This part closes the driven end of a brush hood and holds the brush shaft in line with its motor. All sizes run inward from its outer face along the brush's axis: a gearhead 27 mm in diameter enters 3 mm; a shaft coupling, 16 in diameter with set screws, turns between 7 and 25 mm; a 626 bearing (6 x 19 x 6) ends at 34 mm, just before the 57 mm brush. The hood around it is 75 mm wide inside, its roof 33 mm above the axis, with screws 11 mm in, at 27 mm either side through the roof and 24.5 mm up through the walls; a motor bracket bolts on outside with two M3 screws at ±10.5, 24 mm up, and passes on 0.35 N m when the brush jams, or 50 N from a hand that leans on it 49 mm out. It works in dust and sun, 30 a year.

Motor and bearing share one axis, so both locate in one piece: a bell 34 mm long, with a 27.4 mm mouth for the gearhead and a bearing seat at its far end. The coupling turns inside in a 20 mm bore, 2 mm clear all round, and takes up what misalignment is left.

A print can't hold a bearing fit, so the seat is bored to 19.02 mm after printing. Its floor stops the bearing, and with it the shaft, towards the motor. The bell tapers from 33 mm at the plate to 26 mm, which leaves a 3 mm wall round the coupling. A slot 6 mm wide underneath lets a key reach the set screws.

The plate is 4 mm thick. Round its upper part a rim 16 mm deep gives the roof screws' inserts and the wall screws enough material, and it is cut to a 61 mm circle. Just above the bracket's screws it also stiffens the plate against the hand's pull. ASA stands the sun, and printing needs no tool at this volume.

CAD program (CadQuery, mm):

```python
"""Motor end. The gearhead's pilot and the seat of a 626 bearing lie in line in one bell."""

import cadquery as cq

SIDES = (-1, 1)
M3_CLEAR = 3.4
INSERT_D = 4
INSERT_LONG = 5
TAPPING_PILOT = 1.8
LEAD = 0.4
PRINT_PLAY = 0.2
GEARHEAD_D = 27
BEARING_626 = (6, 19, 6, 10.2)
PIVOT_Z = 74.5
CHEEK_R = 10
BRUSH_D = 57
BRUSH_Z = BRUSH_D / 2
HOOD_X, HOOD_L, HOOD_W, HOOD_WALL, HOOD_ROOF = 26, 180, 80, 2.5, 3
FRONT_SKIRT = 9
HOOD_TOP = PIVOT_Z - CHEEK_R - BRUSH_Z
HOOD_LEFT = HOOD_X - HOOD_L / 2
ROOF_SCREW_IN, ROOF_SCREW_Y, WALL_SCREW_Z = 11, 27, 24.5
END_T, END_RIM, END_RIM_Z, END_ROOM_D = 4, 16, 14, 61
END_BOSS_D = 26
END_SEAT_D = 19.02
END_RELIEF_D = 15
BELL_L, BELL_FOOT_D, BELL_NECK, BELL_BORE, BELL_WINDOW = 34, 33, 12, 20, 6  # round the coupling; it carries the left bearing
OUTRIGGER_SCREW_Y, OUTRIGGER_SCREW_Z = 10.5, 24
COUPLING_X = -57
COUPLING_L = 18
COUPLING_HUB = 7


def end_plate():
    """What both ends of the hood share: origin on the brush's axis in the outer face, the rim toward +x."""
    width, top = HOOD_W - 2 * (HOOD_WALL + PRINT_PLAY), HOOD_TOP - HOOD_ROOF
    plate = (
        cq.Workplane("YZ")
        .moveTo(0, (top + END_RIM_Z) / 2)
        .rect(width, top - END_RIM_Z)
        .extrude(END_RIM)
        .cut(cq.Workplane("YZ").circle(END_ROOM_D / 2).extrude(END_RIM))
        .faces(">X")
        .edges("<Y or >Y or >Z")
        .chamfer(0.8)
    )
    web = cq.Workplane("YZ").moveTo(0, (top - FRONT_SKIRT) / 2).rect(width, top + FRONT_SKIRT).extrude(END_T)
    boss = cq.Workplane("YZ").circle(END_BOSS_D / 2).extrude(END_T)
    plate = plate.union(web).union(boss)
    for s in SIDES:
        roof_screw = (
            cq.Workplane("XY", origin=(ROOF_SCREW_IN, s * ROOF_SCREW_Y, top))
            .circle(INSERT_D / 2)
            .extrude(-(INSERT_LONG + 1.5))
        )
        wall_screw = (
            cq.Workplane("XZ", origin=(ROOF_SCREW_IN, s * width / 2, WALL_SCREW_Z))
            .circle(TAPPING_PILOT / 2)
            .extrude(8, both=True)
        )
        plate = plate.cut(roof_screw).cut(wall_screw)
    return plate


floor, pilot = BELL_L - BEARING_626[2], GEARHEAD_D / 2 + PRINT_PLAY
seat, relief, bore = END_SEAT_D / 2, END_RELIEF_D / 2, BELL_BORE / 2

bell = (
    cq.Workplane("XY")
    .polyline([
        (0, 0), (BELL_L, 0), (BELL_L, END_BOSS_D / 2), (BELL_NECK, END_BOSS_D / 2),
        (END_T, BELL_FOOT_D / 2), (0, BELL_FOOT_D / 2),
    ])
    .close()
    .revolve(360, (0, 0, 0), (1, 0, 0))
)
cavity = (
    cq.Workplane("XY")
    .polyline([
        (0, 0), (BELL_L, 0), (BELL_L, seat + LEAD), (BELL_L - LEAD, seat), (floor, seat), (floor, relief),
        (floor - 1, relief), (floor - 1 - bore + relief, bore),
        (BELL_NECK, bore), (END_T, pilot), (LEAD, pilot), (0, pilot + LEAD),
    ])
    .close()
    .revolve(360, (0, 0, 0), (1, 0, 0))
)
# a key reaches the coupling's screws from below
window = (
    cq.Workplane("XY", origin=(COUPLING_X + COUPLING_L / 2 - HOOD_LEFT, 0, 0))
    .slot2D(COUPLING_L - COUPLING_HUB + BELL_WINDOW, BELL_WINDOW)
    .extrude(-BELL_FOOT_D)
)
outrigger_screws = (
    cq.Workplane("YZ")
    .pushPoints([(s * OUTRIGGER_SCREW_Y, OUTRIGGER_SCREW_Z) for s in SIDES])
    .circle(M3_CLEAR / 2)
    .extrude(END_T)
)

result = end_plate().union(bell).cut(cavity).cut(window).cut(outrigger_screws)
```
